An electron lens needs a winding to magnetise its iron. The winding sits in air in a ring-shaped room between a yoke of 100 mm bore and a core 52 mm across. The room's floor is the datum. The leads go out through a socket in the yoke wall, whose axis is 91 mm above the floor, and they need about 5 mm to bend over the winding. The supply gives at most 24 V and 2.5 A, so up to 60 W of heat must leave through the yoke, which is water cooled. Heat makes the image drift. Production is 60 a year.

For a given magnetising force, heat falls as the copper section grows, so the winding fills the room it is given. It is a ring of 99.8 mm outside and 52.4 mm inside, 85 mm high. That leaves 6 mm under the socket's axis for the leads.

It is wound from copper on a mandrel and impregnated, which makes a solid ring without a bobbin; a bobbin would take up section and hold back heat.

The outside stands only 0.1 mm from the yoke and is glued to it. The outer face is π × 99.8 × 85 = 26,650 mm². At 60 W, 0.1 mm of resin at 0.2 W/m K costs about 1 K. Toward the core the gap is 0.2 mm, enough for the core to slide in after the coil.

The part in FreeCAD (millimetres):

```python
"""Objective coil."""

import FreeCAD as App
import Part
from FreeCAD import Vector

YOKE_BORE = 100
CORE_D = 52
COIL_H = 85


def make_ring(outside, bore, length):
    """A plain ring, from z = 0 (the room's floor) up."""
    ring = Part.makeCylinder(outside / 2, length)
    if bore:
        ring = ring.cut(Part.makeCylinder(bore / 2, length))
    return ring


result = make_ring(YOKE_BORE - 0.2, CORE_D + 0.4, COIL_H)
Part.show(result)
```
